We screw a silencer by hand into a gripper's G1/2 exhaust port, and this is the piece between port and shell. Datum: the port's flat face.

The port's thread is 16 deep, but an ejector has to slide past 10.5 mm behind the face with the silencer in place. The shell is an acetal tube, 37 outside and 32 inside, with a groove 33 across, from 2.8 to 5.2 mm inside its mouth. It must go on without tools or glue and not blow off. Its foam liner, 32 x 16, starts 20 mm inside the mouth and needs a stop there.

About 4.3 l/s of air passes, and back pressure spoils the vacuum. The robot may knock the silencer with 200 N sideways, 100 mm from the face. 500 a year.

The knock decides the material. 200 N at 100 mm is 20 N m on a stud that necks to 18.4 mm at its relief, with a 14 mm hole through it. That is about 50 MPa, too near the limit for a plastic thread, and easy for 6061-T6. I turn it from bar and anodise it black.

The 14 mm bore runs straight through. At 4.3 l/s the air moves at 28 m/s, which costs about 0.5 kPa. The stud is 10 mm long, so it ends 0.5 mm short of the ejector's path.

A collar, 37 mm across to match the shell and 10 mm long, gives the fingers a grip. Beyond it a 32.1 mm spigot, 20 long, is a light press in the shell, and its end stops the liner. A barb of 32.8 mm, 3 mm from the collar, snaps into the groove. It is sloped for pushing on and square against pulling off.

CAD program (CadQuery, mm):

```python
"""Silencer base."""

import cadquery as cq

G12 = (20.96, 1.814, 19)
EDGE = 0.5
SILENCER_D = 37
SILENCER_BASE = 10
SILENCER_STUD = 10
SILENCER_SPIGOT = 20
SILENCER_BORE = 14
SHELL_BORE = 32
SHELL_FIT = 0.1
BARB_D = 32.8
BARB_Z = 3
BARB_L = 2


def turned(*profile):
    """A round body about Z, from (diameter, z) points."""
    return (
        cq.Workplane("XZ")
        .polyline([(d / 2, z) for d, z in profile])
        .close()
        .revolve(360, (0, 0, 0), (0, 1, 0))
    )


def silencer_base_outline():
    """(diameter, z) from the G1/2 stud, with its lead-in and relief, over the collar and the barb to the spigot."""
    stud, spigot, top, end = G12[0], SHELL_BORE + SHELL_FIT, SILENCER_BASE, SILENCER_BASE + SILENCER_SPIGOT
    return [(stud - 2.6, -SILENCER_STUD), (stud, 1.3 - SILENCER_STUD), (stud, -3), (stud - 2.6, -3), (stud - 2.6, 0), (SILENCER_D - 2 * EDGE, 0), (SILENCER_D, EDGE),
            (SILENCER_D, top), (spigot, top), (spigot, top + BARB_Z), (BARB_D, top + BARB_Z), (spigot, top + BARB_Z + BARB_L), (spigot, end - 1.5), (spigot - 1, end)]


result = turned((SILENCER_BORE, -SILENCER_STUD), *silencer_base_outline(), (SILENCER_BORE, SILENCER_BASE + SILENCER_SPIGOT))
```
